Infrared pulses have to pass between a circuit breaker's trip unit and a communication module through a 17.5 x 12 opening in the module's 1.8 thick wall of black polycarbonate, while visible light stays out. The part that fills this opening is put in from behind and must stay there for life under the breaker's shocks; its front should lie flush with the wall. Taking the wall's outer face as datum, a light barrier 1.4 wide and 9 high stands in the middle behind it and ends 1.8 deep, and the light needs an even path over 14 x 9. Flame class V0; 20,000 a year.

Polycarbonate dyed to pass only infrared welds to a polycarbonate wall, so no glue or clips are needed. I mould it in a polished cavity.

A block 17.3 x 11.8 fills the opening with 0.1 of play a side. A flange 1.3 wide and 1.2 thick lies behind the wall, so the pane can't come out to the front. On the flange runs a ridge 0.3 high with 45 degree flanks; ultrasonic welding melts it and brings the 1.8 deep block flush with the outside.

The back is hollowed by 15.1 x 9.6, which leaves an even pane of 1.2 over more than the 14 x 9 that the light needs. The light barrier reaches into this hollow, with 0.6 left in front of it and 0.3 above and below, so little light can cross behind the pane.

The part in build123d (millimetres):

```python
"""Window. Infrared pane; the ridge on its flange, which melts in ultrasonic welding, is drawn as moulded.
z = 0 is the flange's front face, which meets the wall's inner face once welded; z runs to the front, so the wall's outer face is then at z = 1.8."""

from build123d import *

DRAFT = 0.5
PLAY = 0.1
WALL = 1.8
WINDOW_W = 17.5
WINDOW_H = 12
PANE, FLANGE, RIDGE = 1.2, 1.3, 0.3
THIN = 0.6


def level(z):
    return Plane.XY.offset(z)


with BuildPart() as p:
    with BuildSketch():
        RectangleRounded(WINDOW_W + 2 * FLANGE, WINDOW_H + 2 * FLANGE, FLANGE)
    extrude(amount=-PANE)
    with BuildSketch():
        Rectangle(WINDOW_W - 2 * PLAY, WINDOW_H - 2 * PLAY)
    extrude(amount=WALL, taper=DRAFT)
    with BuildSketch(mode=Mode.PRIVATE) as seam:
        RectangleRounded(WINDOW_W + FLANGE, WINDOW_H + FLANGE, FLANGE / 2)
    with BuildSketch(Plane.XZ), Locations(((WINDOW_W + FLANGE) / 2, RIDGE / 2)):
        Trapezoid(2 * RIDGE + PLAY, RIDGE, 45)
    sweep(path=seam.wire())
    with BuildSketch(level(-PANE)):
        RectangleRounded(WINDOW_W - 2 * PANE, WINDOW_H - 2 * PANE, THIN)
    extrude(amount=WALL, taper=DRAFT, mode=Mode.SUBTRACT)

result = p.part
```
